Each corner of a robotic mower's outer shell clips onto a 10 mm ball, and this part is the clip. All sizes are from the ball's centre.

The shell has two screw bosses, 11.5 mm either side, facing down at height 7.5, for 2.9 mm screws. Between them a tube of 9.8 mm outside diameter comes down and rests on the ball; it takes the push. Your part takes the pull. Below the ball is a neck 6.4 mm across, which leans up to 20 degrees any way when the shell is bumped. A rubber boot begins 5.4 mm below centre.

Someone who lifts the mower by one corner of its shell can hang the whole chassis, 70 N, on one clip. It must hold that, yet let go by hand, one corner at a time, for service. Outdoors, damp. 120,000 a year.

A snap that is used again and again wants acetal: springy, slippery and steady in the damp. At 120,000 a year it is injection moulded.

A sleeve with 1.8 mm walls hangs from a flange 2.5 mm thick that carries both screws. Two crossed slits, 0.8 mm wide at the top and 1.7 mm at the sleeve's end, split the sleeve into four fingers. Its throat is 9 mm across, so each finger must give 0.5 mm to let the ball pass. I estimate a hold of up to 120 N, to be tested against the 70 N asked.

Above the ball the bore is 10.1 mm and takes the shell's tube, which centres the part. Below the throat the mouth flares: it guides the ball in and leaves the neck room to lean 20 degrees. The sleeve ends 4 mm below centre, clear of the boot.

The slits taper, so the mould's halves shut on each other there without rubbing.

The model, in build123d:

```python
"""Post socket: the clip on the ball. z runs up from the ground; the ball's centre is at (0, 0, 186)."""

import math
from build123d import *

THIN = 2.5
DRAFT, FINE = 1, 0.6  # degrees: on walls, and on ribs and in bores
SMALL_CLEAR = 3.2
SHUT = 3.2  # degrees: where the halves of a mould shut on each other
BALL_Z = 186
BALL_D = 10
SOCKET_Z, SOCKET_TOP, SOCKET_WALL, SOCKET_CATCH, SOCKET_SLIT, SOCKET_SCREW = 182, 193.5, 1.8, 0.5, 0.8, 11.5
THROAT_Z = BALL_Z - math.sqrt((BALL_D / 2 + 0.05) ** 2 - (BALL_D / 2 - SOCKET_CATCH) ** 2)  # where the ball's seat has narrowed to the throat
CUT = Mode.SUBTRACT


def tan(degrees):
    return math.tan(math.radians(degrees))


def pair(x, *rest):
    return [(x, *rest), (-x, *rest)]


def oblong(w, l, r, at=(0, 0)):
    return [(at[0] + a * w / 2, at[1] + b * l / 2, r) for a, b in ((1, -1), (1, 1), (-1, 1), (-1, -1))]


def outline(corners, grow=0, z=0):
    """A polygon with rounded corners, grown by so much all round."""
    points = [Vector(c[0], c[1], z) for c in corners]
    turn = math.copysign(1, sum(a.cross(b).Z for a, b in zip(points, points[1:] + points[:1])))
    ends = []
    for k, (corner, p) in enumerate(zip(corners, points)):
        a, b = (p - points[k - 1]).normalized(), (points[(k + 1) % len(points)] - p).normalized()
        bend = math.atan2(a.cross(b).Z, a.dot(b))
        out = (a + b).cross(Vector(0, 0, turn)).normalized()
        p += out * (grow / math.cos(bend / 2))
        r = max(corner[2] + grow * math.copysign(1, bend * turn), 0.3) if len(corner) > 2 else 0
        reach, sag = r * abs(math.tan(bend / 2)), r * (1 / math.cos(bend / 2) - 1)
        ends.append((p - a * reach, p - out * sag * math.copysign(1, bend * turn), p + b * reach) if r else (p,))
    edges = []
    for here, after in zip(ends, ends[1:] + ends[:1]):
        if len(here) > 1:
            edges.append(Edge.make_three_point_arc(*here))
        edges.append(Edge.make_line(here[-1], after[0]))
    return Wire(edges)


def block(corners, z0, z1, draft=DRAFT, grow=0):
    """An outline drawn from z0 to z1, narrowing on its way by the draft."""
    return Solid.make_loft([outline(corners, grow, z0), outline(corners, grow - abs(z1 - z0) * tan(draft), z1)], ruled=True)


def peg(d, z0, z1, draft=FINE):
    """A round boss or core pin, d across at z0, narrowing toward z1 by the draft."""
    plane = Plane((0, 0, z0), x_dir=(0.6, 0.8, 0), z_dir=(0, 0, math.copysign(1, z1 - z0)))
    length = abs(z1 - z0)
    return Solid.make_cone(d / 2, d / 2 - length * tan(draft), length, plane) if draft else Solid.make_cylinder(d / 2, length, plane)


def turned(corners):
    """An outline of (radius, z), revolved about z."""
    return Solid.revolve(Face(Plane.XZ * outline(corners)), 360, Axis.Z)


def socket_bore():
    return peg(BALL_D + 0.1, BALL_Z, SOCKET_TOP + 1, -FINE)


def socket_slits():
    return [Rot(0, 0, angle) * block(oblong(2 * BALL_D, SOCKET_SLIT, 0.3), SOCKET_TOP - THIN - 1, SOCKET_Z - 1, -SHUT) for angle in (45, 135)]


r, flange = BALL_D / 2, SOCKET_TOP - THIN
with BuildPart() as socket:
    add(block(oblong(2 * SOCKET_SCREW + 8, BALL_D + 6, 7), flange, SOCKET_TOP))
    add(peg(BALL_D + 2 * SOCKET_WALL + 0.2, flange + 0.5, SOCKET_Z))
    add([socket_bore(), turned([(0, SOCKET_Z - 1), (r + 1.2, SOCKET_Z - 1), (r - SOCKET_CATCH, THROAT_Z), (0, THROAT_Z)])], mode=CUT)
    add(Pos(0, 0, BALL_Z) * Solid.make_sphere(r + 0.05, angle2=0), mode=CUT)
    add(socket_slits(), mode=CUT)
    with Locations(*pair(SOCKET_SCREW, 0)):
        add(peg(SMALL_CLEAR, SOCKET_TOP + 1, flange - 1), mode=CUT)

result = socket.part
```
